The steered axle of a small cart is a box beam that hangs under the end tube of the frame. Two saddles join beam and tube, 340 mm apart.

Measured from the middle of the beam's top face:
- The beam runs across the cart. It is 50 mm wide, and its outer corners have a 6 mm radius.
- The frame tube is parallel to it, 28 mm in diameter, with its axis 79.5 mm above.
- Both joints are welded. The beam is offered up from below.

As a carton swings from side to side, the load on one saddle changes between a push of about 2 kN and a slight pull. We need 80 a year, for indoor use.

A flat plate set across both tubes carries the push straight down, so there is nothing to fold. It is laser cut from 8 mm S235 and powder coated after welding.

The beam's flat top is 50 − 2 × 6 = 38 mm wide. The plate has that width, so its weld starts on flat metal and does not have to fill the corner radii.

A 28 mm round notch seats the frame tube. The plate ends 2 mm below the tube's axis, so the notch is a little less than half a circle and slips on from below.

Through the full width, 2 kN gives 2,000/(38 × 8) = 7 MPa. The welds, where the load alternates, matter more than the plate.

The part in build123d (millimetres):

```python
"""Beam saddle, drawn lying flat: the origin is midway along one 38 mm edge of its foot, on the beam's top face; y points up to the frame tube, and z runs along the beam."""

from build123d import *

FRAME_Z = 308
FRAME_D = 28
ARM_Z = 172
ARM_T = 6
BUSH_FLANGE = 3
KING_TUBE_L = 55
KING_TUBE_Z = ARM_Z + ARM_T + BUSH_FLANGE
BEAM_W = 50
BEAM_H = 40
BEAM_WALL = 3
BEAM_Z = KING_TUBE_Z + KING_TUBE_L / 2
SADDLE_T = 8


def cut_holes(points, d):
    """Round holes in the sketch that is being drawn."""
    with Locations(*points):
        Circle(d / 2, mode=Mode.SUBTRACT)


rise = FRAME_Z - BEAM_Z - BEAM_H / 2
with BuildPart() as saddle:
    with BuildSketch():
        Rectangle(BEAM_W - 4 * BEAM_WALL, rise - 2, align=(Align.CENTER, Align.MIN))
        cut_holes([(0, rise)], FRAME_D)
    extrude(amount=SADDLE_T)

result = saddle.part
```
